An action camera rides on the sloping top of a small drone's nose, and needs a seat between the nose's two side walls.

Take the axis of the crossbar that joins the walls at the top as datum, and measure down the slope from it. The walls are 2 mm thick and the bar between them is 28 mm long and 6 mm thick. Each wall has a slot 11.1 mm long and 2.2 mm wide, centred 17 mm from the datum. The walls are pushed on from the sides, and the bar's screws then draw them together. The seat must end up without rattle and must not touch the bar.

The camera weighs about 60 g and rests on a soft pad under a strap; a hard landing makes it press with 30 N. Two thousand seats a year.

A flat piece of 2 mm phenolic laminate fits the 2.2 mm slots and needs only routing. Taken as a 28 mm beam with 30 N in the middle, it sees about 210 N mm. That is about 15 MPa in the middle, against about 130 MPa for the laminate.

The body is 28.1 mm wide, 0.1 mm more than the bar. When the screws draw the walls in, they grip the seat's shoulders first, which stops any rattle. A tab on each side, 11 mm long, reaches through to the wall's outer face. Its tips are chamfered to find the slot, and round reliefs at its roots let the shoulders up the slope from it bear flat, over 4 mm each. Down the slope the reliefs run into the body's rounded corners and leave no flat, so the grip is at the upper shoulders.

Down the slope the seat runs from 4.5 to 25.5 mm, which leaves 1.5 mm to the bar. Two slots of 9 × 4 mm lie side by side in it.

The part in FreeCAD (millimetres):

```python
"""Shelf. Seat of an action camera. Its y runs down the slope from the upper crossbar's axis. The tabs slip into their slots, and the upper crossbar clamps the shoulders."""

import math

import FreeCAD as App
import Part
from FreeCAD import Vector

PLATE_T = 2
PINCH = 0.1  # what the screws clamp is this much longer than the standoffs or crossbars beside it
INSIDE_R = 1  # the body's corners, and the reliefs at the tabs' roots
CAMERA_W = 28  # length of the bar between the walls
CAGE_X = CAMERA_W / 2 + PLATE_T
TAB_AT, TAB_L, TAB_LEAD = 17, 11, 0.5
SHELF_AT, SHELF_L = 15, 21
SHELF_SLOT_PITCH, SHELF_SLOT_L, SHELF_SLOT_W = 13, 9, 4

width = CAMERA_W + PINCH


def line(a, b):
    return Part.LineSegment(Vector(*a), Vector(*b)).toShape()


def arc(a, b, c):
    return Part.Arc(Vector(*a), Vector(*b), Vector(*c)).toShape()


x = width / 2
y0, y1 = SHELF_AT - SHELF_L / 2, SHELF_AT + SHELF_L / 2
tab0, tab1 = TAB_AT - TAB_L / 2, TAB_AT + TAB_L / 2
r = INSIDE_R
bulge = r * (1 - math.sqrt(0.5))  # from a corner's sides to the middle of its arc

side = [
    arc((x - r, y0), (x - bulge, y0 + bulge), (x, y0 + r)),
    line((x, y0 + r), (x, tab0 - 2 * r)),
    arc((x, tab0 - 2 * r), (x - r, tab0 - r), (x, tab0)),  # reliefs at the tabs' roots
    line((x, tab0), (CAGE_X - TAB_LEAD, tab0)),
    line((CAGE_X - TAB_LEAD, tab0), (CAGE_X, tab0 + TAB_LEAD)),
    line((CAGE_X, tab0 + TAB_LEAD), (CAGE_X, tab1 - TAB_LEAD)),
    line((CAGE_X, tab1 - TAB_LEAD), (CAGE_X - TAB_LEAD, tab1)),
    line((CAGE_X - TAB_LEAD, tab1), (x, tab1)),
    arc((x, tab1), (x - r, tab1 + r), (x, tab1 + 2 * r)),
    arc((x, y1 - r), (x - bulge, y1 - bulge), (x - r, y1)),
]
other_side = [e.mirror(Vector(0, 0, 0), Vector(1, 0, 0)) for e in reversed(side)]
top = line((x - r, y1), (r - x, y1))
bottom = line((r - x, y0), (x - r, y0))
plan = Part.Wire(side + [top] + other_side + [bottom])
shelf = Part.Face(plan).extrude(Vector(0, 0, PLATE_T))

slot_r = SHELF_SLOT_W / 2
slot_x = SHELF_SLOT_L / 2 - slot_r
slot = Part.Wire([
    line((-slot_x, -slot_r), (slot_x, -slot_r)),
    arc((slot_x, -slot_r), (slot_x + slot_r, 0), (slot_x, slot_r)),
    line((slot_x, slot_r), (-slot_x, slot_r)),
    arc((-slot_x, slot_r), (-slot_x - slot_r, 0), (-slot_x, -slot_r)),
])
slot = Part.Face(slot).extrude(Vector(0, 0, PLATE_T))
for at in (-SHELF_SLOT_PITCH / 2, SHELF_SLOT_PITCH / 2):
    shelf = shelf.cut(slot.translated(Vector(at, TAB_AT, 0)))

result = shelf
Part.show(result)
```
